A float gauge in petrol reads its level through a sliding contact that bridges two tracks on a card. Design the spring that presses both contact rivets down. Origin: the turning axis, z 0 at the flat face of the holder it hangs from.

- Two studs, 1.4 mm, at (-6.4, 14) and (-6.4, 20.3). The face reaches from x -8 to 7 and out to y 22.2.
- Card surface 3.0 mm below the face.
- Contacts to run at y 13.3 and 21, x about 4. Rivets: head 2 mm across and 0.5 mm high, shank 1 mm.
- Each contact to press with 0.1 to 0.3 N. Play and the pieces' likely scatter change the gap by up to 0.58 mm.
- 14 mA from one contact to the other.
- 40,000 a year.

A soft spring bent a long way keeps its force when the gap varies, and that settles the shape. The wiper is one stamping of 0.12 mm phosphor bronze, which conducts, springs and stands fuel. Two separate fingers let each contact follow its own track.

Each finger is 2.4 mm wide and about 9.4 mm long, measured along the strip from its root to the contact. The shape here is the seated one. The tool bends the fingers 9 degrees further, which is 1.36 mm at the contact. The force is 3 x 110,000 x 0.000346 x 1.36 / 9.4³, a little under 0.19 N. Losing 0.58 mm of that still leaves about 0.1 N.

The fingers slope down from the base through 0.6 mm inside radii to level tips, so the rivets sit square on the card. Their 1.1 mm holes are at x 4.2, because the fingers shorten slightly as they bow. The base has two 1.5 mm holes for the studs.

The model, in CadQuery:

```python
"""Wiper."""

import math
import cadquery as cq

CARD_Z = 5.5
CARD_T = 1
PADDLE_Z = 9.5
PADDLE_X0 = -8
STUDS = [(-6.4, 14), (-6.4, 20.3)]
STUD_D = 1.4
WIPER_T, WIPER_R, WIPER_X1, TOUCH_X = 0.12, 0.6, -4.5, 4
CONTACT_X = TOUCH_X + 0.2  # the fingers shorten as they bow on the card
WIPER_ROOT, STUD_HOLE = WIPER_X1 - 0.3, STUD_D + 0.1
FINGER_W, FINGERS, TIP_L = 2.4, (13.3, 21), 2.4
CONTACT_H = 0.5
CONTACT_SHANK = 1.1


def span(u0, u1, v0, v1):
    """The corners of a rectangle."""
    return [(u0, v0), (u1, v0), (u1, v1), (u0, v1)]


def knee(r, angle):
    """The point of the upper bend at radius r, angle past its top."""
    return (WIPER_X1 + r * math.sin(angle), -WIPER_T - WIPER_R + r * math.cos(angle))


def ankle(r, angle):
    """The point of the lower bend at radius r, angle before its bottom."""
    return (TIP_X0 - r * math.sin(angle), WIPER_R - TIP_DROP - r * math.cos(angle))


TIP_DROP = PADDLE_Z - WIPER_T - CARD_Z - CARD_T - CONTACT_H
TIP_X0, TIP_X1 = CONTACT_X - TIP_L / 2, CONTACT_X + TIP_L / 2
_radii = 2 * WIPER_R + WIPER_T
_run, _drop = TIP_X0 - WIPER_X1, TIP_DROP - _radii
_between = math.hypot(_run, _drop)
FINGER_ANGLE = math.asin(_drop / _between) + math.asin(_radii / _between)
WIPER_Y0, WIPER_Y1 = FINGERS[0] - FINGER_W / 2, FINGERS[1] + FINGER_W / 2

inner, outer = WIPER_R, WIPER_R + WIPER_T

# base with its stud holes
wiper = (
    cq.Workplane("XY")
    .polyline(span(PADDLE_X0, WIPER_ROOT, WIPER_Y0, WIPER_Y1))
    .close()
    .pushPoints(STUDS)
    .circle(STUD_HOLE / 2)
    .extrude(-WIPER_T)
)

# fingers, bent down to the card and flat again at the tip
for y in FINGERS:
    finger = (
        cq.Workplane("XZ", origin=(0, y, 0))
        .moveTo(WIPER_ROOT, 0)
        .lineTo(WIPER_X1, 0)
        .threePointArc(knee(outer, FINGER_ANGLE / 2), knee(outer, FINGER_ANGLE))
        .lineTo(*ankle(inner, FINGER_ANGLE))
        .threePointArc(ankle(inner, FINGER_ANGLE / 2), ankle(inner, 0))
        .lineTo(TIP_X1, -TIP_DROP)
        .lineTo(TIP_X1, -TIP_DROP - WIPER_T)
        .lineTo(*ankle(outer, 0))
        .threePointArc(ankle(outer, FINGER_ANGLE / 2), ankle(outer, FINGER_ANGLE))
        .lineTo(*knee(inner, FINGER_ANGLE))
        .threePointArc(knee(inner, FINGER_ANGLE / 2), knee(inner, 0))
        .lineTo(WIPER_ROOT, -WIPER_T)
        .close()
        .extrude(FINGER_W / 2, both=True)
    )
    wiper = wiper.union(finger)

# holes for the contacts
result = (
    wiper.pushPoints([(CONTACT_X, y) for y in FINGERS])
    .circle(CONTACT_SHANK / 2)
    .cutThruAll()
)
```
